- Task: carry a valve's stepper motor and controller box above the gearbox, in line with the worm, with the shaft coupling inside.
- Datum: the gearbox's top face, on which the part stands.
- Gland on the gearbox: a 28 mm collar 3 mm high, then a 21.95 mm spigot up to 22 mm. Round the spigot, centred 13 mm up, runs a groove 5.4 mm wide with a 20 mm root, for a screw.
- Coupling: 19 mm in diameter, turning, from 43.5 mm up.
- Base plate above: a 40.1 mm round recess whose floor is 67 mm from the datum, and four M3 screws on a 30 mm circle.
- Loads: 1.2 N m of motor torque about the axis. About 2.2 kg sits 125 mm above the datum, and the valve may lie in any position: 2.2 x 9.8 x 0.125 = 2.7 N m.
- The motor's angle must be free to set.
- Surroundings: air, 10 to 60 °C.
- 300 a year.

A plain tube keeps motor and worm in line and guards the coupling at the same time. It is turned from 6061-T6 and anodised black. The outside is 40 mm for the base plate's recess, and the length is 67 mm.

One 22 mm bore fits the gland's spigot and clears the coupling by 1.5 mm all round. At the foot it opens to 29 mm for 3.5 mm, more than the collar's 3 mm, so the tube stands squarely on the gearbox. Even at this thinner foot, 2.7 N m gives only 2.7 / 4.5 cm³ = 0.6 MPa.

A single M5 screw, 13 mm up, presses into the gland's groove. It holds at any angle and also stops the tube lifting. At a friction of 0.15 it must press with about 1.2 N m / (0.15 x 21 mm) = 380 N, which an M5 gives easily. A 10.5 mm flat is sunk round its hole.

The 9 mm wall at the top has room for four M3 threads, 9 mm deep.

The model, in build123d:

```python
"""Column."""

from build123d import *

SHAFT_Y = -32
BOX_H = 94
COLUMN_D = 40
COLUMN_SCREW = 13
COLUMN_SPOT = 17
BASE_Y = 80
GLAND_D = 28
GLAND_COLLAR = 3
COLUMN_BORE = 22
COLUMN_PCD = 30
COLUMN_SUNK = 2
COLUMN_Y = SHAFT_Y + BOX_H / 2
COLUMN_L = BASE_Y + COLUMN_SUNK - COLUMN_Y
CORE = {3: 2.5, 4: 3.3, 5: 4.2, 6: 5, 8: 6.8, 10: 8.5}
UNDER = (Align.CENTER, Align.CENTER, Align.MAX)
DOWN = (90, 0, 0)


def section(outside, inside=None):
    """The half section of a turned piece."""
    inside = inside or [(0, outside[0][1]), (0, outside[-1][1])]
    with BuildSketch(Plane.XZ) as sketch:
        with BuildLine():
            Polyline([(d / 2, z) for d, z in outside + inside[::-1]], close=True)
        make_face()
    return sketch.sketch


def bore(d, depth):
    Cylinder(d / 2, depth, align=UNDER, mode=Mode.SUBTRACT)


def tapped(d, thread, drilled):
    bore(d, thread)
    bore(CORE[d], drilled)


def bolt_circle(pcd, count):
    return PolarLocations(pcd / 2, count, start_angle=180 / count)


COLUMN_OUTSIDE = [(COLUMN_D - 1, 0), (COLUMN_D, 0.5), (COLUMN_D, COLUMN_L - 0.5), (COLUMN_D - 1, COLUMN_L)]
COLUMN_INSIDE = [(GLAND_D + 1, 0), (GLAND_D + 1, GLAND_COLLAR + 0.5), (COLUMN_BORE + 1, GLAND_COLLAR + 0.5), (COLUMN_BORE, GLAND_COLLAR + 1),
                 (COLUMN_BORE, COLUMN_L)]

with BuildPart() as part:
    revolve(section(COLUMN_OUTSIDE, COLUMN_INSIDE))
    with Locations((0, 0, COLUMN_L)), bolt_circle(COLUMN_PCD, 4):
        tapped(3, 9, 11)
    with Locations(Location((0, -COLUMN_D / 2, COLUMN_SCREW), DOWN)):
        bore(5, COLUMN_D / 2)
        bore(10.5, COLUMN_D / 2 - COLUMN_SPOT)

result = part.part
```
